Two road wheels of a tracked robot hang on a rocker, a 6 mm mild steel plate that swings ±7° on a fixed bronze pin. This part joins plate and pin. Measured from the plate's hull-side face, the pin's foot ends 0.1 mm before it and an end washer stands 60.2 mm beyond it; the pin is 13.94 mm in diameter. The plate has a 20 mm hole for the part. The wheels, 110 mm in diameter, have their axes 62 mm to either side and 34 mm below. With the arm and its load held out to one side, nearly all of the robot's 38 kg stands on one track, so the rocker carries up to 370 N, and in a skid turn as much again sideways at the ground, 101 mm below the pin. It works in mud and water. The shop needs 80 a year.

Sideways force is the hard case: 370 N x 101 mm = 37 N m tries to cock the part on its pin. Length resists that best, so it uses nearly all the room, 60 mm, and keeps 0.3 mm of end float. Over 59 mm of bore the edge pressure is 6 x 37,400 / (14 x 59²) = 4.6 MPa, and the upright 370 N adds 0.4, which is low for steel on bronze.

It is turned from mild steel bar, because it is welded into a mild steel plate. A 19.9 mm spigot, 6 mm long, fills the plate's hole and centres it. The step to 26 mm gives a shoulder against the plate and a corner for the weld.

The tyres come within 15.7 mm of the pin's axis, so the 13 mm outer radius clears them by 2.7. Welding pulls the bore out of round, so it is reamed to 14 mm afterwards. Chamfers of 0.5 mm lead the pin in.

The part in CadQuery (millimetres):

```python
"""Bogie boss."""

import cadquery as cq

ROCKER_T = 6
BOGIE_BOSS_D = 26
BOGIE_BOSS_L = 60
BOGIE_PIN_D = 14

result = (
    cq.Workplane("XY")
    .circle(19.9 / 2)
    .extrude(ROCKER_T)
    .faces("<Z")
    .edges()
    .chamfer(0.5)
    .faces(">Z")
    .workplane()
    .circle(BOGIE_BOSS_D / 2)
    .extrude(BOGIE_BOSS_L - ROCKER_T)
    .faces(">Z")
    .edges()
    .chamfer(1.5)
    .faces(">Z")
    .workplane()
    .hole(BOGIE_PIN_D)
    .edges(cq.selectors.RadiusNthSelector(0))
    .chamfer(0.5)
)
```
